A tinned copper 3/8-16 UNC-2A thread sticks out of the back of a transformer bushing well and must reach the customer undamaged and clean. It ends 24.5 mm from a 14 mm shoulder, and the first 3.2 mm from that shoulder is an unthreaded neck, 7.7 mm at its narrowest. The cover is pushed on by hand, has to stay on in transit and should come off with 5 to 50 N; one goes on each of 100,000 wells a year.

Gripping a thread without screwing takes a material that stretches, so this is a closed sleeve moulded in soft TPE. The bore tapers from 9.1 to 8.7 mm, under the smallest crest this thread class allows, about 9.25 mm, so every stud is gripped. The actual pull-off force has to be tested.

A 10 mm mouth narrows over the first 3.2 mm and guides the sleeve onto the tip. Once home, that wider part lies round the plain neck. Air leaves along the thread's groove, so no vent is needed.

The bore is 24.7 mm deep, which lets the 12.5 mm foot rest on the shoulder with 0.2 mm left beyond the tip. Walls of about 1.7 mm cushion the crests, and the closed end is 1.1 mm thick. Taper inside and out frees the part from core and cavity.

The part in OpenSCAD (millimetres):

```openscad
// Thread protector.

$fn = 96;

FINE_DRAFT = 0.6;
FILLET = 1.5;
FINE_SLOPE = tan(FINE_DRAFT);
RUN_OUT = 3.2;
PROTECTOR_D = 12.5;
PROTECTOR_LENGTH = 25.8;
PROTECTOR_ROUND = 3;
PROTECTOR_END = 1.1;
PROTECTOR_BORE = 8.9;
PROTECTOR_MOUTH = 10;

function xy(c) = [c.x, c.y];
function unit(v) = v / norm(v);

// The arc that rounds corner p, on the way from a to b
function arc(a, p, b, radius, steps = $fn / 4) =
    let (
        u = unit(a - p),
        v = unit(b - p),
        half = acos(u * v) / 2,
        centre = p + unit(u + v) * radius / sin(half),
        start = p + u * radius / tan(half) - centre,
        from = atan2(start.y, start.x),
        turn = sign(cross(p - a, b - p)) * (180 - 2 * half)
    )
    [for (i = [0:steps])
        let (angle = from + turn * i / steps)
        centre + radius * [cos(angle), sin(angle)]];

// A face through corners [x, y], rounded where a corner is [x, y, radius].
module outline(corners) {
    n = len(corners);
    polygon([for (i = [0:n - 1])
        let (c = corners[i])
        each len(c) == 3
            ? arc(xy(corners[(i + n - 1) % n]), xy(c), xy(corners[(i + 1) % n]), c[2])
            : [c]]);
}

r = PROTECTOR_D / 2;
bore = PROTECTOR_BORE / 2;
depth = PROTECTOR_LENGTH - PROTECTOR_END;

module protector() {
    // Behind a lead-in, the soft bore stretches over the thread's crests; air leaves along the thread
    rotate_extrude()
        outline([
            [PROTECTOR_MOUTH / 2, 0],
            [r, 0],
            [r - PROTECTOR_LENGTH * FINE_SLOPE, PROTECTOR_LENGTH, PROTECTOR_ROUND],
            [0, PROTECTOR_LENGTH],
            [0, depth],
            [bore - (depth - RUN_OUT) / 2 * FINE_SLOPE, depth, FILLET],
            [bore + (depth - RUN_OUT) / 2 * FINE_SLOPE, RUN_OUT]
        ]);
}

protector();
```
